Under a small floor robot, a line sensor has to hang from the ends of two upright wooden tabs. The tabs are 3 mm thick and end 17.1 mm above the floor; they cover x = 5 to 23 mm on each side of the centre line. Each has a notch, open downward, 3.3 mm wide and 3.65 mm high, centred at x = ±10.

The sensor's board is 14 mm wide, 32 mm long and 1.6 mm thick, lies flat and must go in from behind, until its front edge stands 2.5 mm proud of the tabs' front. Its head, 10.2 mm wide, hangs below the board in the tabs' plane, with lenses 7 mm under the board's underside; they work 2 to 10 mm above the floor. A screen between the lenses reaches 0.4 mm lower. Directly over the head, solder joints stand 0.9 mm high across a width of 6.7 mm. Nothing may come lower than 4 mm above the floor. The sensor weighs 3 g. Indoor use, 50 a year.

The load is a few grams, so the work is all in the height and the fit. I cut the clip from 3 mm MDF by laser, in the same plane as the tabs. Two prongs, 3 x 3.5 mm with 0.5 mm chamfers, enter the notches and are glued there.

A bar 3.5 mm high lies between the tab ends and the board. With the board resting at the bottom of its 1.8 mm slot, that puts the lenses at 17.1 - 3.5 - 1.8 - 7 = 4.8 mm above the floor, near the middle of their range. The screen between them is the lowest point, at 4.4 mm.

Below the bar is a T-slot. Its head, 14.3 x 1.8 mm, takes the board; its stem, 10.5 mm wide and open downward, lets the sensor's head through. This leaves a lip 1.9 mm wide under each edge of the board, which bears its weight. The board reaches 26.5 mm behind the clip, and 0.2 mm of play over 3 mm of depth would let its rear end sink 1.8 mm, so glue has to hold it level as well as stop it sliding. A relief 7 mm wide and 1.1 mm high clears the solder joints and leaves 2.4 mm of bar. The legs end 7.6 mm above the floor.

The model, in FreeCAD:

```python
"""Sensor clip, drawn flat: y is up, and y = 0 is at the tab ends, 17.1 mm above the floor."""

import FreeCAD as App
import Part
from FreeCAD import Vector

RIGHT, LEFT = -1, 1
SIDES = (RIGHT, LEFT)
T = 3  # MDF
PLAY = 0.3  # of a tab in its slot, and of a module in its hole
LEAD_IN = 0.5  # chamfer on the end of a tab
CLIP_W, CLIP_H, CLIP_BAR, PRONG_W, PRONG_H = 23, 9.5, 3.5, 3, 3.5
PRONG_X = (CLIP_W - PRONG_W) / 2
SLOT_PLAY = 0.2  # of the sensor's board between the bar and the lips under its edges
PCB = 1.6
SENSOR_W = 14
HEAD_W = 10.2
JOINT_D = 1.6
JOINT_H = 0.9


def plate(width, height, x, y):
    """A box of the sheet's thickness, centred on x, with its low side at y."""
    return Part.makeBox(width, height, T, Vector(x - width / 2, y, 0))


clip = plate(CLIP_W, CLIP_H, 0, -CLIP_H)
clip = clip.multiFuse([plate(PRONG_W, PRONG_H, side * PRONG_X, 0) for side in SIDES]).removeSplitter()

# the upright edges at the prong ends
tips = [e for e in clip.Edges
        if abs(e.CenterOfMass.y - PRONG_H) < 0.01 and abs(e.CenterOfMass.z - T / 2) < 0.01]
clip = clip.makeChamfer(LEAD_IN, tips)

slot_h = PCB + SLOT_PLAY
clip = clip.cut(plate(SENSOR_W + PLAY, slot_h, 0, -CLIP_BAR - slot_h))  # the board slides in from behind
clip = clip.cut(plate(HEAD_W + PLAY, CLIP_H, 0, -CLIP_BAR - CLIP_H))
clip = clip.cut(plate(HEAD_W / 2 + JOINT_D + PLAY, JOINT_H + SLOT_PLAY, 0, -CLIP_BAR))  # over the solder joints

result = clip.removeSplitter()
Part.show(result)
```
